Around the pleats of a photoresist filter goes an open guard that keeps the folds evenly spread while their ends are sealed and afterwards in use. The pleat pack is 54.4 mm across and 76 mm long, and the guard is slid over it from one end. Both ends stand in HDPE end caps that seal the first 2 mm with melted plastic; the caps' outer lips are 58.8 mm inside at the root and 3 mm high. Outside is the bowl, on the same axis, 63 mm across at the lower end and widening to 65.6 mm near the top; rising resist needs a gap of at least 2 mm. Flow of 0.5 L/min passes inward to the pleats, whose core bears the pressure difference, and trapped air must get out near the top. It sits in resist with PGMEA and ethyl lactate at 5 to 40 °C. Plan for 30,000 a year.

Since the pleats' core takes the pressure, this can be a thin tube with large openings. HDPE fuses with the end caps, and injection moulding with four side slides forms the windows without cutting.

- **Diameter:** 58.4 mm outside stands in the lips with 0.2 mm a side and leaves 2.3 mm or more to the bowl.
- **Wall:** 1.5 mm at the ends and 1.9 mm halfway, because the bore is drafted from both ends. At that waist it clears the pleats by about 0.1 mm, so the folds have little room to bulge outward.
- **Windows:** sixteen round in six rows, each about 7 mm wide and just over 6 mm high. Together they open about 4,000 mm², so they hardly slow the flow.
- **Ends:** closed rings keep the melt in place. The last windows begin about 1.3 mm from the seal, so little air stays behind. A slight taper at each end leads the pleats in.

CAD program (FreeCAD, mm):

```python
"""Cage."""

import FreeCAD as App
import Part
from FreeCAD import Vector
from math import cos, radians, sin, tan

DRAFT, DEEP_DRAFT = 1, 0.6
DEEP_SLOPE = tan(radians(DEEP_DRAFT))
LIP_H = 3
POT = 2
PACK_L = 76
CAGE_R = 29.2
CAGE_T = 1.5
CAGE_WINDOWS = (14, 4, 7, 6)
WAIST = (PACK_L / 2 - POT) * DEEP_SLOPE


def polar(r, angle, z=0):
    return Vector(r * cos(radians(angle)), r * sin(radians(angle)), z)


def polygon(*points):
    return Part.Face(Part.makePolygon([*points, points[0]]))


def turned(*corners):
    """A solid of revolution from corners (r, z)."""
    section = polygon(*[Vector(r, 0, z) for r, z in corners])
    return section.revolve(Vector(0, 0, 0), Vector(0, 0, 1), 360)


def perforated_tube(r, wall, windows):
    """Both ends are closed rings, tapered to lead the pleats in. The windows open in four directions: the far side of each is radial, the near side drafted."""
    arc, columns, height, rows = windows
    bore, lead = r - wall, wall / 4
    inner, outer, step = bore - 2 * WAIST, r + 1, 90 / columns
    pitch = (PACK_L - 2 * LIP_H - height) / (rows - 1)
    levels = [LIP_H + height / 2 + n * pitch for n in range(rows)]
    end = [(bore, POT), (bore + lead, 0), (r - lead, 0), (r, POT)]

    narrow = height / 2 - r * tan(radians(DRAFT))
    taper = polygon(
        Vector(r / 2, -r, -narrow),
        Vector(3 * r / 2, -r, -height / 2),
        Vector(3 * r / 2, -r, height / 2),
        Vector(r / 2, -r, narrow),
    ).extrude(Vector(0, 2 * r, 0))

    row = []
    for middle in (step * (n + 0.5) for n in range(columns // 2)):
        near, far = polar(inner, middle - arc / 2), middle + arc / 2
        section = polygon(near, near + polar(2 * wall + 2, -2 * DRAFT), polar(outer, far), polar(inner, far))
        section.translate(Vector(0, 0, -height / 2))
        window = section.extrude(Vector(0, 0, height)).common(taper)
        row += [window, window.mirror(Vector(0, 0, 0), Vector(0, 1, 0))]

    tube = turned(*end, *[(x, PACK_L - z) for x, z in reversed(end)], (bore - WAIST, PACK_L / 2))
    return tube.cut([
        window.rotated(Vector(0, 0, 0), Vector(0, 0, 1), angle).translated(Vector(0, 0, z))
        for z in levels
        for angle in (0, 90, 180, 270)
        for window in row
    ])


result = perforated_tube(CAGE_R, CAGE_T, CAGE_WINDOWS)
Part.show(result)
```
